A pocket meter needs a dark front panel that frames its screen and two main keys. It is glued to the case. Datum: foot centre of the case, x right, y up; z from the case's mid-plane. Millimetres.

- Glue face at z 13.3; surrounding case face at z 14.
- Flat face available: half width 18 at y 5.4, 21 at y 15, 21.8 at y 50, 24 at y 70, 23.5 at y 103; a thumb notch begins at y 111.3.
- Lit screen 31.7 x 39.6, centre y 83.5.
- Clear lens 1 thick, flush on top: 32.8 wide at y 60.4, 40 at y 84, 34.4 at y 105.3, crown y 106.2.
- Two key openings, corners in axes turned 26° anticlockwise: (13.7,39.5) (13.2,31.8) (29.8,30.7) (32.6,39.3) and (13.7,30.5) (17.4,16.1) (22.3,15.3) (29.9,29.6).
- Four smaller keys, left of 5.4 in those axes, stay outside it.
- Pocket use; 30,000 a year.

The lens sets the thickness. At 2.3 mm the panel can take a 1 mm lens flush and still have 1.3 mm under it. It sits 0.7 mm deep in the case, which hides the glue edge, and stands 1.6 mm above the face.

Black ABS, injection moulded, suits the volume and needs no paint. Window, lens seat and key openings all face along one pull, so the tool has no slides.

The window is 32.3 x 40.2 mm, 0.3 mm clear of the lit area on each side. That leaves a glue ledge for the lens of about 1 mm at its narrowest. The lens has 0.2 mm of play all round.

Below the screen the outline narrows and runs down to the right, following the slanted keys, so that the four small ones stay in the case itself. The edge bevel is 0.4 mm wide beside the screen, where room is short, and grows to 2.6 mm at the foot.

The part in CadQuery (millimetres):

```python
"""Fascia."""

import cadquery as cq

FACE = 14  # the case's face: half the case's thickness
WALL = 2
PLAY = 0.15
CEILING = FACE - WALL
FASCIA = [(10.6, 5.8, 2.6), (14.9, 5.8, 2.6), (18, 14.3, 2.6), (19.6, 25.6, 2.6), (19.4, 35.7, 2.6), (18.5, 48, 0.8), (19, 59, 0.4), (20.9, 67, 0.4),
          (22.4, 75.4, 0.4), (22.8, 85, 0.4), (21.5, 96.8, 0.4), (19.8, 105.8, 0.4), (18.5, 108.4, 0.4), (15.8, 109.7, 0.4), (0, 110.3, 0.4),
          (-15.8, 109.7, 0.4), (-18.5, 108.4, 0.4), (-19.8, 105.8, 0.4), (-21.5, 96.8, 0.4), (-22.8, 85, 0.4), (-22.4, 75.4, 0.4), (-20.4, 64.2, 0.4),
          (-14.8, 47.5, 0.5), (-9.7, 35.7, 1.5), (-4.1, 25.6, 2.4), (3.2, 14.9, 2.6)]
FASCIA_CORNERS = (0, 1, 11, 13, 15, 17)
FASCIA_SEAT, FASCIA_THICK = 13.3, 2.3
FASCIA_TOP = FASCIA_SEAT + FASCIA_THICK
LENS_FOOT, LENS_BELLY, LENS_SHOULDER, LENS_CROWN, LENS_THICK = (16.4, 60.4), (20, 84), (17.2, 105.3), 106.2, 1
LENS_PLAY, SCREEN_Y = 0.2, 83.5
DISPLAY_VIEW = (31.7, 39.6)
SCREEN = [size + 4 * PLAY for size in DISPLAY_VIEW]
KEY_SLANT = 26
KEYS = {"dB": [(13.7, 39.5, 3.5), (13.2, 31.8, 3.7), (29.8, 30.7, 2), (32.6, 39.3, 2.8)],
        "wavelength": [(13.7, 30.5, 3.2), (17.4, 16.1, 1.5), (22.3, 15.3, 1.6), (29.9, 29.6, 2.3)]}


def inset(points, steps):
    """An anticlockwise ring of points, each moved inward by its step."""
    ring = [cq.Vector(p[0], p[1], 0) for p in points]
    ways = [((p - a).normalized(), (b - p).normalized()) for a, p, b in zip(ring[-1:] + ring, ring, ring[1:] + ring)]
    moved = [p + cq.Vector(-u.y - v.y, u.x + v.x, 0) * (step / (1 + u.dot(v))) for p, (u, v), step in zip(ring, ways, steps)]
    return [(p.x, p.y) for p in moved]


def loop(points, corners, z=0):
    """A closed outline through the points, smooth between its corners."""
    ring = [cq.Vector(p[0], p[1], z) for p in [*points, points[0]]]
    runs = [ring[a:b + 1] for a, b in zip(corners, [*corners[1:], len(points)])]
    return cq.Wire.assembleEdges([cq.Edge.makeSpline(run) if len(run) > 2 else cq.Edge.makeLine(*run) for run in runs])


def key_hole(name, z):
    """A key's hole, drawn in its slanted frame and turned into place."""
    height = 5
    hole = cq.Workplane("XY", origin=(0, 0, z)).polyline([(u, v) for u, v, r in KEYS[name]]).close().extrude(height)
    for u, v, r in KEYS[name]:
        hole = hole.edges(cq.selectors.NearestToPointSelector((u, v, z + height / 2))).fillet(r)
    return hole.rotate((0, 0, 0), (0, 0, 1), KEY_SLANT)


def lens(z, height, grow=0):
    (a, b), (c, d), (e, f) = LENS_FOOT, LENS_BELLY, LENS_SHOULDER
    return (
        cq.Workplane("XY", origin=(0, 0, z))
        .moveTo(-a - grow, b - grow)
        .lineTo(a + grow, b - grow)
        .threePointArc((c + grow, d), (e + grow, f + grow))
        .threePointArc((0, LENS_CROWN + grow), (-e - grow, f + grow))
        .threePointArc((-c - grow, d), (-a - grow, b - grow))
        .close()
        .extrude(height)
        .edges("|Z")
        .fillet(1 + grow)
    )


def make_fascia():
    rim = cq.Workplane("XY").add(loop(FASCIA, FASCIA_CORNERS, FASCIA_SEAT)).toPending().extrude(FACE - FASCIA_SEAT)
    crown = cq.Solid.makeLoft([loop(FASCIA, FASCIA_CORNERS, FACE),
                               loop(inset(FASCIA, [p[2] for p in FASCIA]), FASCIA_CORNERS, FASCIA_TOP)])
    screen = cq.Workplane("XY", origin=(0, SCREEN_Y, CEILING)).rect(*SCREEN).extrude(FASCIA_TOP - CEILING)
    fascia = rim.union(cq.Workplane(obj=crown)).cut(lens(FASCIA_TOP - LENS_THICK, 2, LENS_PLAY)).cut(screen)
    for name in KEYS:
        fascia = fascia.cut(key_hole(name, CEILING))
    return fascia


result = make_fascia()
```
